- The grip by which an operator pulls a dishwasher's overflow tube out of its seat to empty the tank.
- Datum: the tube's upper end, on its axis. The tube is 32 mm outside and upright, and its open top sets the water level, so water must still run in freely.
- A scrap tray lies 40 mm above the tube's end; nothing may touch it.
- Fingers reach in from above and should stay out of the water.
- A stuck seal may need a pull of 100 N.
- Water at 60 °C with detergent and food scraps.
- 1,500 a year.

A plain wire loop leaves the tube's mouth open and catches few scraps. I bend it from 4 mm stainless 304 rod, which can be welded to the tube and stands the detergent.

The legs are 36 mm apart between centres, so they lie against the outside of the 32 mm tube. They lap it by 20 mm, which gives a weld length along each side.

The top bar's centre stands 34 mm above the tube. Its upper face is then at 36 mm, 4 mm under the tray, and the opening below is 32 mm high and 32 mm wide, enough for a finger. Both bends have an 8 mm radius.

With 100 N in the middle of the bar, taken as simply supported, the stress is 100 × 36 / 4 / 6.28 mm³ = 143 MPa. That is below the yield of about 215 MPa, and the stiff corners lower it further.

The model, in CadQuery:

```python
"""Bail. The overflow tube's grip, above the water."""

import cadquery as cq

OVERFLOW_D = 32
BAIL_D, BAIL_BEND, BAIL_H, BAIL_LAP = 4, 8, 34, 20

x = (OVERFLOW_D + BAIL_D) / 2

BAIL_PATH = (
    cq.Workplane("XZ")
    .moveTo(x, -BAIL_LAP)
    .lineTo(x, BAIL_H - BAIL_BEND)
    .tangentArcPoint((x - BAIL_BEND, BAIL_H), relative=False)
    .lineTo(-x + BAIL_BEND, BAIL_H)
    .tangentArcPoint((-x, BAIL_H - BAIL_BEND), relative=False)
    .lineTo(-x, -BAIL_LAP)
)

result = (
    cq.Workplane("XY", origin=(x, 0, -BAIL_LAP))
    .circle(BAIL_D / 2)
    .sweep(BAIL_PATH)
)
```
